- Joins a model boat's motor to its stern tube and keeps motor, shaft and tube in line. Lake water must stop here.
- Datum: the housing's front face, with distances measured aft along the shaft.
- In front lies a 2 mm plate, then the motor. The motor's 17.5 mm boss reaches 2.5 mm into the housing. Two M4 screws, 29 mm apart, come from behind; their heads are 7.6 mm across.
- A 16 mm coupling lies from 3.6 to 26.6 mm. Its set screws, at 8.1 and 22.1 mm, need a key from above.
- The 5 mm shaft runs in a 5 × 16 × 5 ball bearing, whose front face is at 28.5 mm. Behind it goes a 5 × 12 × 5 lip seal.
- The stern tube, 10 mm outside and 8 mm inside, ends at 44 mm. It is full of grease, renewed through an M3 hose fitting.
- A bracket's fork, 40 mm wide inside, stands round the housing's front end. The aft end lies in a trough of the hull, 11.4 mm in radius about the shaft.
- Loads: 10 N of thrust astern and 0.15 N m. The motor turns at up to 7000 rpm.
- 200 a year.

Alignment matters most, so seal seat, bearing seat and motor pilot are bored in one chucking. The tube's socket is turned with the outside, on the bar.

From the front, a 17.55 mm bore centres the motor's boss and leaves about 0.8 mm round the coupling. Then come the bearing seat, 0.01 mm under size for a light press, and the seal's 12 mm seat. Behind the seal is a short grease room with the M3 port above. The tube slides 11 mm into its socket, where an O-ring groove seals it.

The body is 21 mm across. Beside the screw heads, whose inner edges are 14.5 − 3.8 = 10.7 mm from the axis, that leaves 0.2 mm. A flange of 38 × 3 mm takes the screws. The nose narrows to 15 mm.

Two 4.5 mm cross holes admit the key from above, and below they drain the coupling space. 6061 aluminium is light and quick to turn, and the shaft never runs on it directly.

The part in FreeCAD (millimetres):

```python
"""Shaft housing. The cross holes let a key reach the coupling's screws from above, and drain the housing below"""

import FreeCAD as App
import Part
from FreeCAD import Vector

SIDES = (1, -1)  # port, starboard
UP = Vector(0, 0, 1)
FORWARD = Vector(0, 1, 0)
CLEAR = {3: 3.4, 4: 4.5}
LEAD_IN = 0.3
STERN_BUSH_AT = 14
STERN_BUSH_FLANGE = 1.5
TUBE_D = 10
TUBE_BORE = 8
TUBE_ENDS = (STERN_BUSH_AT + STERN_BUSH_FLANGE, 98)
HOUSING_AT, HOUSING_NOSE, HOUSING_D, HOUSING_FLANGE, HOUSING_ACCESS = 87, (15, 7, 10), 21, (38, 3), 4.5  # nose: diameter, length, and length with its cone
TUBE_GROOVE = (12.4, 2, 90)
SEAL_AT, SEAL_D, SEAL_W, SEAL_GAP = 103, 12, 5, 0.5  # rotary shaft seal 5 x 12 x 5
GREASE_AT = (TUBE_ENDS[1] + SEAL_AT) / 2
BARB_THREAD = 3
BEARING_AT = SEAL_AT + SEAL_W + SEAL_GAP
BEARING_D = 16
BEARING_W = 5
BEARING_PRESS = 0.01
THRUST_T = 1.9
COUPLING_L = 23
COUPLING_SCREW = 4.5
COUPLING_AT = BEARING_AT + BEARING_W + THRUST_T
MOTOR_AT = 144
MOTOR_BOSS = (17.5, 4.5)
MOTOR_SCREWS = 29
MOTOR_PLAY = 0.05
BRACKET_T = 2
PLATE_AT = MOTOR_AT - BRACKET_T


def bore(place, axis, d, depth=10):
    """A hole through the place along the axis, as deep to either side."""
    return Part.makeCylinder(d / 2, depth, place - axis * (depth / 2), axis)


def turned(*profile):
    """The solid of a closed (radius, z) profile about z."""
    points = [Vector(r, 0, z) for r, z in profile]
    face = Part.Face(Part.makePolygon(points + points[:1]))
    return face.revolve(Vector(0, 0, 0), UP, 360)


def housing_blank():
    """The shaft housing as turned; z is the distance from the propeller."""
    (nose, straight, coned), (flange, thick), (root, wide, start) = HOUSING_NOSE, HOUSING_FLANGE, TUBE_GROOVE
    tube, seal, seat, pilot = TUBE_D / 2, SEAL_D / 2, (BEARING_D - BEARING_PRESS) / 2, (MOTOR_BOSS[0] + MOTOR_PLAY) / 2
    mouth = BEARING_AT + BEARING_W
    outside = [(nose / 2 - 0.5, HOUSING_AT), (nose / 2, HOUSING_AT + 0.5), (nose / 2, HOUSING_AT + straight), (HOUSING_D / 2, HOUSING_AT + coned),
               (HOUSING_D / 2, PLATE_AT - thick), (flange / 2, PLATE_AT - thick), (flange / 2, PLATE_AT)]
    seats = [(pilot + LEAD_IN, PLATE_AT), (pilot, PLATE_AT - LEAD_IN), (pilot, mouth + pilot - seat), (seat, mouth), (seat, BEARING_AT),
             (seal + 0.8, BEARING_AT), (seal, BEARING_AT - SEAL_GAP), (seal, SEAL_AT), (TUBE_BORE / 2, SEAL_AT)]
    socket = [(TUBE_BORE / 2, TUBE_ENDS[1]), (tube, TUBE_ENDS[1]), (tube, start + wide), (root / 2, start + wide), (root / 2, start), (tube, start),
              (tube, HOUSING_AT + 0.5), (tube + 0.5, HOUSING_AT)]
    return turned(*outside, *seats, *socket)


GREASE_PORT = Vector(0, HOUSING_D / 2, GREASE_AT)
COUPLING_TAPS = [Vector(0, 0, z) for z in (COUPLING_SCREW, COUPLING_L - COUPLING_SCREW)]
HOUSING_WINDOWS = [Vector(0, 0, COUPLING_AT) + tap for tap in COUPLING_TAPS]
MOTOR_HOLES = [Vector(s * MOTOR_SCREWS / 2, 0, PLATE_AT) for s in SIDES]

housing = housing_blank()
housing = housing.cut([bore(place, FORWARD, HOUSING_ACCESS, 2 * HOUSING_D) for place in HOUSING_WINDOWS])
housing = housing.cut([bore(place, UP, CLEAR[4]) for place in MOTOR_HOLES])
housing = housing.cut(bore(GREASE_PORT, FORWARD, BARB_THREAD, HOUSING_D))

result = housing
Part.show(result)
```
